- Carries the upper-arm reducer of a palletizing robot in a large bore in the head's side wall.
- Datum: the wall's inner face, measured outward. The wall is 35 mm thick and bored 410 mm, with 24 M16 threads on a 454 mm circle at 15° pitch.
- Reducer: body 280 mm across; its flange, 325 mm across and 24 mm thick, must rest 22 mm from the datum. A 340 mm motor plate lies on that flange. Sixteen M12 screws on a 300 mm circle pass both and need threads beneath.
- Two 8 mm setting pins pass on the 454 mm circle, at 7.5° and 82.5° from a wall screw.
- Nothing may stand inward of the datum, where a crank turns.
- Torque: 10,300 N m peak, reversing.
- Quantity: 400 a year.

The ring has to bridge from a 410 mm bore to a 280 mm reducer and hold both on one axis. A sand casting in ductile iron gives the stepped shape with little to cut away, and all fits are turned in two chuckings.

Outside, a 409.8 mm spigot fills the wall's thickness, and a 490 mm flange, 25 mm thick, takes the 24 screws. Inside, a 22 mm shelf supports the reducer's flange. The bore above it is 346 mm, so the 340 mm motor plate drops in with 3 mm all round.

The M12 threads run through the whole shelf, 1.8 diameters of iron. Clamped at about 65 kN each, sixteen screws hold 16 × 65 × 0.12 × 0.15 = 18.7 kN m by friction, above the 10.3 kN m peak. The setting pins get 9 mm clearance holes midway between wall screws.

The part in build123d (millimetres):

```python
"""Far ring. z points outward from the robot's middle plane: the inner face of the head's side wall, here called the far cheek, lies at z = 200."""

import math
from collections import namedtuple
from functools import cache
from build123d import *

X, Y, Z = Vector(1, 0, 0), Vector(0, 1, 0), Vector(0, 0, 1)


def polar(r, angle):
    return r * math.cos(math.radians(angle)), r * math.sin(math.radians(angle))


DRAFT = math.tan(math.radians(1.5))
STOCK = 3
LEAD = 1  # lead-in chamfer
WIDE_PLAY = 0.2
METRIC = {3: (0.5, 3.4, 5.5, 2.5), 4: (0.7, 4.5, 7, 3), 5: (0.8, 5.5, 8.5, 4), 6: (1, 6.6, 10, 5), 8: (1.25, 9, 13, 6), 10: (1.5, 11, 16, 8),
          12: (1.75, 13.5, 18, 10), 16: (2, 17.5, 24, 14), 20: (2.5, 22, 30, 17)}
ZERO_PIN = 8
FAR_CHEEK = (200, 235)
FAR_BORE = 410
RING_D, RING_THICK, RING_R, RING_N = 490, 25, 227, 24
U_FACE = 285
PLATE_D = 340
PLATE_STEP = 21
PLATE_THICK = 18
PLATE_R = 150
PLATE_N = 16
CASE_BODY = 280
CASE_FLANGE = 24
CASE_START = PLATE_STEP + PLATE_THICK


def frame(at, way=Z, x=None):
    """A place whose z points along way."""
    way = Vector(way)
    return Plane(Vector(at), x_dir=x or (Y if abs(way.X) > 0.9 else X), z_dir=way).location


def turned(profile, at=(0, 0, 0), way=Z):
    """An outline of (r, z), revolved."""
    return Solid.revolve(Face(Wire.make_polygon([(r, 0, z) for r, z in profile])), 360, Axis.Z).moved(frame(at, way))


def point(u, v, level, along):
    return Vector({"x": (level, u, v), "y": (u, level, v), "z": (u, v, level)}[along])


def belt(circles, level, along="y", inset=0.0):
    """The outline of a belt laid anticlockwise round circles (u, v, radius); a negative radius is a hollow."""
    circles = [(u, v, r - inset) for u, v, r in circles]
    on = lambda c, a: point(c[0] + c[2] * math.sin(a), c[1] - c[2] * math.cos(a), level, along)
    if len(circles) == 1:
        return Wire([Edge.make_circle(circles[0][2], Plane(point(*circles[0][:2], level, along), z_dir=point(0, 0, 1, along)))])
    pairs = list(zip(circles, circles[1:] + circles[:1]))
    ways = [math.atan2(b[1] - a[1], b[0] - a[0]) - math.asin((b[2] - a[2]) / math.dist(a[:2], b[:2])) for a, b in pairs]
    edges = []
    for k, (a, b) in enumerate(pairs):
        sweep = (ways[k] - ways[k - 1]) % math.tau - (math.tau if a[2] < 0 else 0)
        edges += [Edge.make_three_point_arc(*(on(a, ways[k - 1] + sweep * t) for t in (0, 0.5, 1))), Edge.make_line(on(a, ways[k]), on(b, ways[k]))]
    return Wire(edges)


def oblong(u0, u1, v0, v1, r):
    return [(u0 + r, v0 + r, r), (u1 - r, v0 + r, r), (u1 - r, v1 - r, r), (u0 + r, v1 - r, r)]


def slab(circles, a, b, widest=None, edge=(0, 0), along="y"):
    """A belt outline drawn out from a to b. With widest it has draft both ways from that level; edge rounds its two ends."""
    if widest is None:
        solid = Solid.extrude(Face(belt(circles, a, along)), point(0, 0, b - a, along))
    else:
        solid = Solid.make_loft([belt(circles, level, along, abs(level - widest) * DRAFT) for level in sorted({a, widest, b})], ruled=True)
    axis = point(0, 0, 1, along)
    for level, radius in zip((a, b), edge):
        if radius:
            solid = solid.fillet(radius, [e for e in solid.edges() if all(abs(e.position_at(t).dot(axis) - level) < 1e-3 for t in (0, 0.5, 1))])
    return solid


def ring_of(at, way, r, count, start=0.0):
    return spread(at, way, [polar(r, start + 360 * k / count) for k in range(count)])


def spread(at, way, places):
    return [(frame(at, way) * Pos(u, v)).position for u, v in places]


Seat = namedtuple("Seat", "at way face steps over free", defaults=[(), STOCK + 1, ()])  # a round face, and bores (diameter, depth) in it; free: those that fit nothing
Pad = namedtuple("Pad", "at way wide high over turn", defaults=[STOCK + 1, 0])  # a flat face
Holes = namedtuple("Holes", "spots way d depth thread pitch reamed", defaults=[0, 0, False])
CUTTER_R = 10  # the radius that the end mill leaves in the corners of a pad


def tapped(spots, way, m, length, through=0, pitch=0):
    """Threads of that length; through: the thickness of a wall that they pass."""
    pitch = pitch or METRIC[m][0]
    drill = round(m - pitch, 1) if m < 15 else round(2 * (m - pitch)) / 2
    return Holes(spots, way, drill, through + 4 * pitch if through else length + 3 * pitch, (m, through + 2 * pitch if through else length), pitch)


def clearance(spots, way, m, through):
    return Holes(spots, way, METRIC[m][1], through + 1)


def cutters(feature):
    """The room that a machined feature takes out."""
    if isinstance(feature, Pad):
        w, h = feature.wide / 2, feature.high / 2
        return [slab(oblong(-w, w, -h, h, CUTTER_R), 0, feature.over, along="z").moved(frame(feature.at, feature.way) * Rot(0, 0, feature.turn))]
    if isinstance(feature, Seat):
        top = feature.face / 2 or feature.steps[0][0] / 2
        profile, level = [(0, feature.over or 1), (top, feature.over or 1), (top, 0)], 0
        for k, (d, depth) in enumerate(feature.steps):
            led_in = (k or feature.face) and d not in feature.free
            profile += [(d / 2 + LEAD, level), (d / 2, level - LEAD)] if led_in else [(d / 2, level)]
            profile.append((d / 2, level := -depth))
        return [turned(dict.fromkeys(profile + [(0, level)]), feature.at, feature.way)]
    r, (major, length) = feature.d / 2, feature.thread or (feature.d, 0)
    thread = [(major / 2, -length), (r, -length)] if length else []
    profile = [(0, 0.5), (major / 2, 0.5), *thread, (r, -feature.depth), (0, -feature.depth - r * math.tan(math.radians(31)))]
    return [turned(profile, p, feature.way) for p in feature.spots]


def machine(features):
    """Cuts faces and bores, then holes, from the part that is being built."""
    for kind in (Pad, Seat, Holes):
        if rooms := [room for f in features if isinstance(f, kind) for room in cutters(f)]:
            add(rooms, mode=Mode.SUBTRACT)


L_ZERO, U_ZERO = 82.5, 7.5  # where the zero pins pass the far cheek, between the ring's screws
Turned = namedtuple("Turned", "start outside inside cuts radius lead", defaults=[(), (), 0, None])


def outline(piece):
    """Half the section of a turned piece, with a chamfer on every corner that stands out, and the 20 degree cone of DIN 3760 at its lead."""
    run = lambda steps: [(d / 2, z) for (d, to), since in zip(steps, [piece.start] + [z for _, z in steps]) for z in (since, to)]
    corners, points = run(piece.outside) + run(piece.inside or [(0, piece.outside[-1][1])])[::-1], []
    for k, (a, b, c) in enumerate(zip(corners[-1:] + corners, corners, corners[1:] + corners[:1])):
        radial = axial = min(LEAD if b[0] > 40 else LEAD / 2, math.dist(a, b) / 4, math.dist(b, c) / 4)
        if b[1] == piece.lead and k < 2 * len(piece.outside):
            radial = round(0.8 + 0.04 * b[0], 1)
            axial = radial / math.tan(math.radians(20))
        if b[0] > 0 and radial > 0.1 and (b[0] - a[0]) * (c[1] - b[1]) > (b[1] - a[1]) * (c[0] - b[0]):
            points += [tuple(u + (v - u) * (radial if p[1] == b[1] else axial) / math.dist(b, p) for u, v in zip(b, p)) for p in (a, c)]
        else:
            points.append(b)
    return points


def shoulders(piece):
    """The corners (r, z) that get the piece's radius."""
    return [(min(a, b) / 2, z) for (a, z), (b, _) in zip(piece.outside, piece.outside[1:]) if piece.radius and abs(a - b) / 2 > piece.radius + 1]


def revolved(piece):
    with BuildPart() as part:
        with BuildSketch(Plane.XZ) as section:
            Polygon(*outline(piece), align=None)
            if corners := [v for v in section.vertices() if any(math.dist((v.X, v.Y), p) < 1e-3 for p in shoulders(piece))]:
                fillet(corners, piece.radius)
        revolve(axis=Axis.Z)
        machine(piece.cuts)
    return part.part


def top(z):
    return Vector(0, 0, z)


RING_SHELF, RING_TOP = U_FACE - CASE_START - CASE_FLANGE, FAR_CHEEK[1] + RING_THICK
FAR_RING = Turned(FAR_CHEEK[0], [(FAR_BORE - WIDE_PLAY, FAR_CHEEK[1]), (RING_D, RING_TOP)], [(CASE_BODY, RING_SHELF), (PLATE_D + 6, RING_TOP)],
                  [clearance(ring_of(top(RING_TOP), Z, RING_R, RING_N), Z, 16, RING_THICK), tapped(ring_of(top(RING_SHELF), Z, PLATE_R, PLATE_N, 180 / PLATE_N), Z, 12, 0, RING_SHELF - FAR_CHEEK[0]),
                   clearance([Vector(*polar(RING_R, -a), RING_TOP) for a in (L_ZERO, U_ZERO)], Z, ZERO_PIN, RING_THICK)])


@cache
def make_far_ring():
    return revolved(FAR_RING)


result = make_far_ring()
```
